Four identical arms per grab, 240 a year, join the hubs of two swinging jaws to the cross tubes that carry their legs. Taking the hub's centre as datum, the hub is 82.55 mm in diameter and the tube, 66.7 mm, lies 178 mm outward and 393 mm below; an 88 mm collar is welded round the tube on each side of the arm. Gripping a wide steel plate puts up to 10.7 kN·m into each one, in the plane of its swing, and road plates scrape and strike it.

All the load lies in the plate's plane, so a flat piece is enough: 19.05 mm wear steel, cut by laser and welded with preheat. The same piece serves left and right, since it has no bend and no countersink.

Both ends have a 63 mm radius. That leaves 19 mm of plate beyond the tube's collars for their welds, and makes the arm 126 mm deep at the hub. With the welded-in hub counted as solid, bending there is 10,700,000 / (19.05 × 126² / 6) = 212 MPa. S355 would stand that once, but with little in hand for blows; the wear steel is far stronger, and also resists the scraping. Against repeated grips it gains nothing beside the welds, which tire as soon in wear steel as in S355. So the toes of the welds at hub and collars must be ground smooth, and looked over for cracks at every service.

Between its ends the arm bows outward. It stays 126 to 129 mm deep from the hub to the bend, is about 144 mm deep there, and narrows again to 126 mm at the tube. The outline has only smooth curves, so no corner starts a crack. Both holes are cut 0.4 mm over size, so that hub and tube slide in before welding.

CAD program (OpenSCAD, mm):

```openscad
// Arm.

$fn = 180;

T19 = 19.05;
WELD_PLAY = 0.4;  // on the diameter of a cut hole that a tube is welded into
HUB_D = 82.55;
ARM_R = 63;
UPPER_TUBE = [178, -393];
UPPER_D = 66.675;
ARM_OUTLINE = [
    [0, 0, ARM_R],
    [34, -252, -60],
    [UPPER_TUBE.x, UPPER_TUBE.y, ARM_R],
    [176, -226, 60]
];
eps = 0.01;

// Direction of the straight run from wheel a to wheel b.
function heading(a, b) =
    atan2(b.y - a.y, b.x - a.x)
    + asin((a[2] - b[2]) / norm([b.x - a.x, b.y - a.y]));

// Angle from one heading to the next: anticlockwise round a wheel, clockwise round a hollow.
function turn(from, to, r) =
    let (t = ((to - from) % 360 + 360) % 360)
    r < 0 ? t - 360 : t;

// An outline like a belt, anticlockwise round [x, y, radius]: a hollow for a negative radius.
module belt(wheels) {
    n = len(wheels);
    polygon([
        for (i = [0 : n - 1])
            let (
                w = wheels[i],
                start = heading(wheels[(i + n - 1) % n], w),
                end = heading(w, wheels[(i + 1) % n]),
                sweep = turn(start, end, w[2]),
                steps = ceil(abs(sweep) * $fn / 360)
            )
            for (k = [0 : steps])
                let (h = start + sweep * k / steps)
                [w.x + w[2] * sin(h), w.y - w[2] * cos(h)]
    ]);
}

module through(d, place) {
    translate([place.x, place.y, -eps])
        cylinder(d = d, h = T19 + 2 * eps);
}

difference() {
    linear_extrude(T19) belt(ARM_OUTLINE);
    through(HUB_D + WELD_PLAY, [0, 0]);
    through(UPPER_D + WELD_PLAY, UPPER_TUBE);
}
```
